Each fork of a bag gripper hangs at both ends on a short arm. With two forks per robot, that makes four of these arms, or 1,600 a year.

Datum: the pivot pin's centre. The pin is 25 mm in diameter and stands out 19 mm. A 36 mm end washer with an M10 screw clamps the arm against a shim. The fork's shaft, also 25 mm, lies 170 mm outward and 115 mm lower. It has an 8 x 7 mm parallel key on top, sunk 4 mm into the shaft.

The arm must hold the shaft without any play. If the tines close on a conveyor roller, 143 N m acts on the joint, and the key must survive that alone if the grip slips. Tools reach the shaft end from below. Keep the weight down, since it counts against the payload.

A key alone always has some play, so the joint needs a clamp as well. I slit the plate from the shaft bore out to its end, 2 mm wide, and draw it shut with an M10 screw from below, 20 mm beyond the shaft's centre. Friction then carries the torque, and the key is the reserve.

If the grip slips, the key's flank takes 143 / 0.0125 = 11.4 kN. It stands 3 mm out of the shaft over the plate's 20 mm, so the pressure is 190 MPa. 6061-T6 bears that, and it keeps the arm light.

The 20 mm thickness also stands 1 mm proud of the pivot pin, so the end washer clamps the plate and not the pin.

The outline is laser-cut, which suits 1,600 a year in one flat shape. Both 25 mm bores are then milled, the keyway is broached and the screw hole drilled. The slit comes last, so the bore is cut in solid metal.

CAD program (OpenSCAD, mm):

```openscad
// Swing plate. X points outward and Y up; the pivot pin's centre lies at X 160, Y -135.

$fn = 96;
eps = 0.1;

LEAD_IN = 1;

FORK_PIVOT = [160, -135];
SWING_T = 20;
SWING_TIP_X = 390;
SHAFT_D = 25;
SHAFT_X = 330;
SHAFT_Z = -250;
KEY_W = 8;
KEYWAY = 3.3;
PINCH_X = 20;
PINCH_JAW = 30;
PINCH_SLIT = 2;
PINCH_LUG = 42;
PINCH_SCREW_L = 50;
PINCH_SCREW_D = 10;
PINCH_SCREW_PITCH = 1.5;
PINCH_SCREW_CLEARANCE = 11;
CORNER_R = 16;

// A bore down from z = 0 with a chamfered mouth.
module seat(d, depth) {
    r = d / 2;
    rotate_extrude()
        polygon([[0, -depth], [r, -depth], [r, -LEAD_IN], [r + LEAD_IN, 0], [r + LEAD_IN, eps], [0, eps]]);
}

// A blind thread down from z = 0, with its core drilled two pitches deeper.
module tap(d, depth, pitch) {
    r = d / 2;
    core = r - pitch / 2;
    end = -depth - 2 * pitch;
    rotate_extrude()
        polygon([[0, end], [core, end], [core, -depth], [r, -depth], [r, eps], [0, eps]]);
}

module pinch_screw() {
    translate([SHAFT_X + PINCH_X, SHAFT_Z - PINCH_JAW, SWING_T / 2])
        rotate([90, 0, 0])
            translate([0, 0, -PINCH_JAW]) {
                cylinder(d = PINCH_SCREW_CLEARANCE, h = PINCH_JAW + eps);
                tap(PINCH_SCREW_D, PINCH_SCREW_L - PINCH_JAW + 1, PINCH_SCREW_PITCH);
            }
}

module swing_plate_outline() {
    x = FORK_PIVOT[0];
    z = FORK_PIVOT[1];
    low = SHAFT_Z - PINCH_JAW;
    offset(r = CORNER_R)
        offset(delta = -CORNER_R)
            polygon([
                [x - 28, z + 28],
                [x - 28, z - 18],
                [SHAFT_X - 30, low],
                [SHAFT_X + PINCH_LUG, low],
                [SWING_TIP_X, SHAFT_Z + 12],
                [SWING_TIP_X - 26, SHAFT_Z + 44],
                [x + 18, z + 28]
            ]);
}

// Keyway above the shaft and pinch slit out to the tip.
module shaft_slots() {
    translate([SHAFT_X, SHAFT_Z]) {
        translate([-KEY_W / 2, 0])
            square([KEY_W, SHAFT_D / 2 + KEYWAY]);
        translate([0, -PINCH_SLIT / 2])
            square([2 * PINCH_LUG, PINCH_SLIT]);
    }
}

difference() {
    linear_extrude(SWING_T)
        difference() {
            swing_plate_outline();
            shaft_slots();
        }

    // pivot pin
    translate([FORK_PIVOT[0], FORK_PIVOT[1], SWING_T])
        seat(SHAFT_D, SWING_T + 0.5);

    // shaft
    translate([SHAFT_X, SHAFT_Z, SWING_T])
        seat(SHAFT_D, SWING_T + 0.5);

    pinch_screw();
}
```
